- Pulls one brake line of a model paramotor wing; a micro servo swings it.
- Datum: the servo's output axis. The arm bolts flat to a round horn, 21 mm across, with two M2 screws 15 mm apart, one each side of the axis.
- The horn's own centre screw, head 4 mm across, must stay reachable.
- Swing: 90 degrees, about half above level. Line travel at least 80 mm.
- Line pull up to 5 N; servo rated 0.8 N m.
- A cross bar's spacer, 7.6 mm across, lies 39.5 mm ahead of the axis and 54.4 mm above it; the arm must not touch it.
- A hook hangs 3.7 mm outboard of the horn's face.
- 300 a year: the same arm serves left and right.

Over 90 degrees, a travel of 80 mm needs a radius of at least 80 / (2 sin 45) = 57 mm. I put the line's hole at 72 mm, which gives 102 mm and asks 5 x 0.072 = 0.36 N m of the servo.

A flat arm can be turned over for the other side. Phenolic laminate 2 mm thick, cut on a router, also leaves 1.7 mm to the hook.

The arm is cranked, and about 10 mm wide at its bend. There 5 N acts at 44 mm: 220 N mm on 33 mm³, or 7 MPa.

The root is a 23 mm disc that covers the horn. Its two screws carry 361 / 15 = 24 N each, and a 4.5 mm bore lets the centre screw's head through. The tip is a 10.5 mm eye round a 2.4 mm hole.

CAD program (CadQuery, mm):

```python
"""Brake arm."""

import cadquery as cq

M2_CLEAR = 2.4
PLATE_T = 2
ARM_DISC = 23
ARM_BORE = 4.5
HORN_HOLES = 7.5
HORN_TURN = 52
ARM_OUTLINE = [(0, 5.5), (0, -10), (33, -17), (57, -10), (74, 2), (70, 7.5), (55, -1), (31.5, -7)]
ARM_TIP, ARM_EYE = (72, 6.5), 10.5

disc = cq.Workplane("XY").circle(ARM_DISC / 2).extrude(PLATE_T)
eye = cq.Workplane("XY").center(*ARM_TIP).circle(ARM_EYE / 2).extrude(PLATE_T)

arm = (
    cq.Workplane("XY")
    .polyline(ARM_OUTLINE)
    .close()
    .extrude(PLATE_T)
    .union(disc)
    .union(eye)
    .edges("|Z")
    .filter(lambda e: 0 <= e.Center().x <= ARM_TIP[0] + ARM_EYE / 4)
    .fillet(2)
)

# the brake line's hole and the horn's screws
result = (
    arm.faces(">Z")
    .workplane(origin=(0, 0, PLATE_T))
    .hole(ARM_BORE)
    .pushPoints([ARM_TIP])
    .hole(M2_CLEAR)
    .polarArray(HORN_HOLES, HORN_TURN, 360, 2)
    .hole(M2_CLEAR)
)
```
